On a truck's tiller head, two plastic grip loops end on either side of a thumb throttle, and this part ties their ends together through it. From the middle outward on each side: the throttle's case holds it in a 12.05 mm bore as far as 10 mm; a hollow shaft with a 12.8 mm bore then turns round it, 35° each way, out to 76; and from 78 on it lies inside the loop. There, screw bosses in the two half shells stand 5 mm apart, with their screw axis at 98, and the hollow grip runs straight until 120. A hard pull puts 125 N across each end, and the shaft must not rub. We build 300 heads a year.

The turning shaft decides this part: it leaves 0.4 mm all round a 12 mm bar. With 125 N at the screw, 88 mm beyond the throttle's case, a steel bar of that size bends by 0.08 mm at the shaft's outer end, so it stays clear. The stress where it leaves the case is 11 Nm/170 mm³ = 65 MPa.

Bright S355 bar is sawn to 220 mm. From 88 mm out, both sides of each end are milled flat to 5 mm, which fits between the bosses. The flats keep the bar from turning, and a 4.5 mm hole through each lets the shell's own screw clamp it, so no extra fastener is needed. The ends stop 10 mm before the grip begins to curve. The bar is zinc plated.

CAD program (CadQuery, mm):

```python
"""Grip tie."""

import cadquery as cq

SIDES = (-1, 1)
CLEAR = {3: 3.4, 4: 4.5, 5: 5.5, 6: 6.6, 8: 9, 10: 11, 12: 13.5, 16: 17.5}

GRIP_Z = 380
TIE_SCREWS = [(s * 98, GRIP_Z) for s in SIDES]  # from the rider's side
GRIP_TIE, TIE_FLATS = (220, 12, 5), 88  # length, diameter, and over the flats that start at that y: it joins the ends of both loops through the throttle's hollow shaft

length, d, thick = GRIP_TIE

rod = cq.Workplane("XZ").circle(d / 2).extrude(length / 2, both=True)

flats = (
    cq.Workplane("XY")
    .rarray(d + thick / 2, length + TIE_FLATS, 2, 2)
    .rect(d - thick / 2, length - TIE_FLATS)
    .extrude(d, both=True)
)

screws = (
    cq.Workplane("YZ")
    .pushPoints([(y, z - GRIP_Z) for y, z in TIE_SCREWS])
    .circle(CLEAR[4] / 2)
    .extrude(d, both=True)
)

result = rod.cut(flats).cut(screws)
```
